On the side of a robot's wrist a dry toothed belt joins two pulleys. This part shuts it in against coolant and chips. Heights are from the wrist's side face. Positions are from the front pulley's axis, forward positive.

- Pulleys: at 0 and -220 mm, up to 68 mm across and 40 mm high.
- Tension roller: 32 mm across, 43 mm high, near (-138, 18).
- Around the front axis the face has an open bearing bore of 200 mm. At the rear lies a flange 114 mm across and 8 mm high.
- M5 threads in the face: (-272.5, ±44), (-140, ±52.5), (-27.8, ±103.8) and (88.1, ±61.7).
- The face is a rounded head of 119 mm radius in front, with a narrower neck behind it.
- It must come off for belt service, and be light, as it rides at the arm's end.
- 300 a year.

The belt drive is a keyhole in outline and 43 mm high, so the cover is a deep shell. At 300 a year a pattern pays and a die does not. I sand cast it in A356, with walls of about 4 mm.

It is 51 mm high with a 4 mm roof, which leaves 4 mm over the roller. Inside, the rear end has a radius of about 59 mm, 2 mm more than the flange it goes over. The front end has about 98 mm inside, so its rim just overlaps the open bore's edge and the joint stays closed.

A flange 9.5 mm thick stands out about 11.5 mm beyond the shell, and the screws sit on this ledge, clear of the wall. The raw casting is uneven there, so each of the eight seats is spot-faced, 10 mm across, down to 8 mm. The joint face is milled flat, but bare metal still lets coolant creep in between screws up to 133 mm apart. So a thin bead of liquid gasket goes on this face each time the cover is fitted. It runs inside the screws, so that their holes can't lead coolant past it. For belt service the screws come out and a tap with a soft mallet breaks the bead; the old gasket is scraped off both faces before the next goes on. The walls lean inward toward the roof, and the roof's edge is bevelled, so the pattern draws and coolant runs off.

The model, in FreeCAD:

```python
"""Left cover. Its joint face, z = 0, gets a bead of liquid gasket inside the screws at each fitting."""

import math
import FreeCAD as App
import Part
from FreeCAD import Vector


def polar(r, angle):
    return r * math.cos(math.radians(angle)), r * math.sin(math.radians(angle))


def spaced(count, pitch, middle=0.0):
    return [middle + (k - (count - 1) / 2) * pitch for k in range(count)]


CLEARANCE = {3: 3.4, 4: 4.5, 5: 5.5, 6: 6.6, 8: 9, 10: 11, 12: 13.5, 16: 17.5, 20: 22, 24: 26}
STOCK = 3  # on the machined faces of castings
SPOT_FACES, SPOT_DEPTH = {5: 10, 6: 13}, 1.5  # by thread: the cut seat of a screw's head on a casting
CROSS_Y = -220  # axis of the rear pulley


def spot_face(size, spots, seat):
    return [Part.makeCylinder(SPOT_FACES[size] / 2, SPOT_DEPTH, Vector(x, y, seat)) for x, y in spots]


FORK_NECK = 62
COVER_SCREWS = [(CROSS_Y + u, v) for u, v in (polar(68.5, 140), polar(68.5, 220))]
LEFT_NECK_SCREWS = [(-140, y) for y in spaced(2, 2 * FORK_NECK - 19)]
LEFT_COVER_SCREWS = COVER_SCREWS + LEFT_NECK_SCREWS + [polar(107.5, a) for a in (-105, -35, 35, 105)]


def cheek(head, neck, inset, z):
    """The cover's outline, drawn in by inset: a round head on the front pulley's axis, a neck, and a round end on the rear pulley's."""
    r = 22 + inset
    y = neck + 22  # the fillets' centres are the same for every inset

    def corner(axis_x, centre_x):
        """The fillet's points on the round end, midway and on the neck."""
        centre = Vector(centre_x, y, z)
        inward = (Vector(axis_x, 0, z) - centre).normalize()
        down = Vector(0, -1, 0)
        return centre + inward * r, centre + (inward + down).normalize() * r, centre + down * r

    def flip(points):
        return [Vector(p.x, -p.y, p.z) for p in points]

    front = corner(0, -math.sqrt((head + 22) ** 2 - y ** 2))
    rear = corner(CROSS_Y, CROSS_Y + math.sqrt((78 + 22) ** 2 - y ** 2))
    low_front, low_rear = flip(front), flip(rear)
    curves = [
        Part.Arc(low_front[0], Vector(head - inset, 0, z), front[0]),
        Part.Arc(front[0], front[1], front[2]),
        Part.LineSegment(front[2], rear[2]),
        Part.Arc(rear[2], rear[1], rear[0]),
        Part.Arc(rear[0], Vector(CROSS_Y - (78 - inset), 0, z), low_rear[0]),
        Part.Arc(low_rear[0], low_rear[1], low_rear[2]),
        Part.LineSegment(low_rear[2], low_front[2]),
        Part.Arc(low_front[2], low_front[1], low_front[0]),
    ]
    return Part.Wire([c.toShape() for c in curves])


COVER_SEAT, COVER_WALL, COVER_HEIGHT = 8, 4, 51
COVER_FLANGE = COVER_SEAT + SPOT_DEPTH
LEFT_COVER = (117, FORK_NECK)


def cover_blank(head, neck):
    top = COVER_HEIGHT
    flange = Part.makeLoft([cheek(head, neck, inset, z) for z, inset in ((0, 3), (COVER_FLANGE, 3.5))], True, True)
    hood = Part.makeLoft([cheek(head, neck, inset, z) for z, inset in ((COVER_FLANGE, 15), (top - 8, 16.5), (top - 2.5, 19.5), (top, 25))], True, True)
    return flange.fuse(hood).removeSplitter()


def cover_core(head, neck):
    top = COVER_HEIGHT - COVER_WALL
    return Part.makeLoft([cheek(head, neck, inset, z) for z, inset in ((-STOCK, 18.5), (COVER_FLANGE, 19), (top - 5, 20.5), (top - 1.5, 22.5), (top, 26))], True, True)


def cover_holes(spots):
    depth = COVER_FLANGE + STOCK + 1
    return [Part.makeCylinder(CLEARANCE[5] / 2, depth, Vector(x, y, COVER_FLANGE - depth)) for x, y in spots]


cover = cover_blank(*LEFT_COVER).cut(cover_core(*LEFT_COVER))
cover = cover.cut(cover_holes(LEFT_COVER_SCREWS))
cover = cover.cut(spot_face(5, LEFT_COVER_SCREWS, COVER_SEAT))

result = cover
Part.show(result)
```
